Left upright plate of a bench router's moving gantry, 50 a year. Datum: middle of its foot at bench height; y to the rear, z up.

Against its inner face:
- two guide blocks, ends at y ±100, M5 threads at y ±27.5 and ±87.5, z 48 and 98;
- the 8 mm gantry plate's end, z 289 to 460: M5 threads at y 78, z 300, 330, 372, 414, 448; a 4 mm dowel, 5 mm proud, at z 315;
- a cleat, M8 thread at y 0, z 49, pushing 1,750 N along y;
- a 10 mm screw end at y 49, z 372, reaching 4 mm past the face;
- two buffers, M5 studs, at y 12, z 330 and 414. A runaway carriage pushes 2,260 N there, and 5.1 kN as it lands.

Outside, a cover plate stands on eight M5 studs at (9, 451), (92, 451), (-27, 308), (92, 308), (-77, 179), (92, 179), (-84, 38), (85, 38).

Everything bolts flat against this piece, so it is a plain plate: 10 mm S235, laser-cut, with its threads drilled and tapped and its dowel hole drilled and reamed in a jig, then powder coated with all of these plugged.

The foot is 200 mm wide, to back both guide blocks to their ends. Above z 154 the front edge sweeps back to a 100 mm top, since only the gantry plate, screw and buffers are left there. That keeps it near 5.7 kg.

The dowel hole, 4.03 mm, sets the height. The M5 x 16 screws to blocks and gantry plate pass through 6 mm holes, so the plate can settle before it is tightened. The cleat's hole is 9 mm, for an M8 x 25, and a 20 mm hole clears the screw's end. Buffers and cover studs go into M5 threads through the full 10 mm.

The runaway carriage sets the thickness, 66 mm ahead of the gantry plate's screws. The holes on that line leave 137 of the 171 mm, so in a 5 mm plate its push would give 2,260 x 66 / (137 x 5² / 6) = 261 MPa, past the 235 MPa yield, and its landing 590 MPa. The cover plate, 3 mm thick, would take under a fifth of that. At 10 mm a landing gives 5,100 x 66 / (137 x 10² / 6) = 147 MPa. The added 5 mm lies outside, so only the cover plate stands further out.

Thickness alone doesn't save the screws. This plate prises on the gantry plate's rear edge, and with that only 4 mm behind them a landing would pull each with 5,100 x 70 / 4 / 5 = 17.9 kN, where even a class 12.9 M5 breaks at 17.3 kN. So I ask the gantry plate's designer for a 10 mm square steel bar, welded down that plate's rear face and milled flush with its end: that puts the edge 14 mm behind the screws, and their pull at 5,100 x 80 / 14 / 5 = 5.8 kN each, within the 8.2 kN proof load of a class 8.8 M5. The landing presses the bar with 5 x 5.8 - 5.1 = 24 kN and tries to tip it, so it must be welded along both long edges, the outer one in a 5 mm bevel that the milling leaves filled. The bar needs 15 mm gaps at z 349 and 395, where two M5 screws of the ball screw's bearing block come through the gantry plate, 10 mm from its end. This plate mustn't go onto a gantry plate without that bar.

The part in FreeCAD (millimetres):

```python
"""Left inner upright, lying on its outer face: x runs to the rear, y up from the bench, z toward the inner face."""

import math
import FreeCAD as App
import Part
from FreeCAD import Vector

SIDES = (-1, 1)
CLEAR = {3: 3.4, 4: 4.5, 5: 5.5, 8: 9}
M5_ADJUST = 6  # wide hole, for parts that are set true at assembly
DOWEL = (4, 12)
DOWEL_PLAY = 0.03
SCREW_END_HOLE = 20
BLOCK_ROWS = 50
Y_BLOCK_L = 85
Y_BLOCK_PITCH = 60
Y_RAIL_Z = 73
X_SCREW_Z = 372
INNER_T = 10  # a runaway carriage bends it between the buffers and the gantry plate
FOOT_HALF, UPRIGHT_LOW, UPRIGHT_TOP = 100, 31, 460
UPRIGHT_REAR = [(-FOOT_HALF, UPRIGHT_LOW, 5), (FOOT_HALF, UPRIGHT_LOW, 12), (FOOT_HALF, UPRIGHT_TOP, 4)]
INNER_OUTLINE = UPRIGHT_REAR + [(0, UPRIGHT_TOP, 6), (-FOOT_HALF, 226, 350)]
SPACER_SPOTS = [(9, 451), (92, 451), (-27, 308), (92, 308), (-77, 179), (92, 179), (-84, 38), (85, 38)]
Y_BLOCK_Y = FOOT_HALF - Y_BLOCK_L / 2
BEAM_Y, BEAM_T = 74, 8  # front face of the gantry plate
BEAM_SCREW_ZS, BEAM_DOWEL_Z = (300, 330, 372, 414, 448), 315
CLEAT_BOLT_Z = 49
SUPPORT_BASE = 25
X_STOP = (20, 10, 5)
LEFT_STOP_SPOTS = [(12, X_SCREW_Z + s * 42) for s in SIDES]


def grid(across, along, x=0, y=0):
    """The four corners of a rectangle about (x, y)."""
    return [(x + i * across / 2, y + j * along / 2) for i in SIDES for j in SIDES]


def plate_holes(spots, thick, d):
    """Holes through a plate that lies on z = 0."""
    return [Part.makeCylinder(d / 2, thick, Vector(x, y, 0)) for x, y in spots]


Y_BLOCK_BOLTS = [p for s in SIDES for p in grid(Y_BLOCK_PITCH, BLOCK_ROWS, s * Y_BLOCK_Y, Y_RAIL_Z)]
BEAM_BOLTS, BEAM_DOWELS = ([(BEAM_Y + BEAM_T / 2, z) for z in zs] for zs in (BEAM_SCREW_ZS, [BEAM_DOWEL_Z]))
X_SCREW_SPOT = (BEAM_Y - SUPPORT_BASE, X_SCREW_Z)
INNER_HOLES = (plate_holes(Y_BLOCK_BOLTS + BEAM_BOLTS, INNER_T, M5_ADJUST) + plate_holes([(0, CLEAT_BOLT_Z)], INNER_T, CLEAR[8])
               + plate_holes(SPACER_SPOTS, INNER_T, 5) + plate_holes(BEAM_DOWELS, INNER_T, DOWEL[0] + DOWEL_PLAY))
LEFT_INNER_HOLES = INNER_HOLES + plate_holes([X_SCREW_SPOT], INNER_T, SCREW_END_HOLE) + plate_holes(LEFT_STOP_SPOTS, INNER_T, X_STOP[2])


def outline(corners):
    """A polygon from (x, y, corner radius)."""
    points = [Vector(x, y, 0) for x, y, radius in corners]
    arcs = []
    for i, (x, y, radius) in enumerate(corners):
        corner = points[i]
        back = (points[i - 1] - corner).normalize()
        ahead = (points[(i + 1) % len(points)] - corner).normalize()
        half = back.getAngle(ahead) / 2
        reach = radius / math.tan(half)
        middle = corner + (back + ahead).normalize() * (radius / math.sin(half) - radius)
        arcs.append((corner + back * reach, middle, corner + ahead * reach))
    edges = []
    for i, (start, middle, end) in enumerate(arcs):
        edges.append(Part.LineSegment(arcs[i - 1][2], start).toShape())
        edges.append(Part.Arc(start, middle, end).toShape())
    return Part.Face(Part.Wire(edges))


plate = outline(INNER_OUTLINE).extrude(Vector(0, 0, INNER_T))

result = plate.cut(LEFT_INNER_HOLES)
Part.show(result)
```
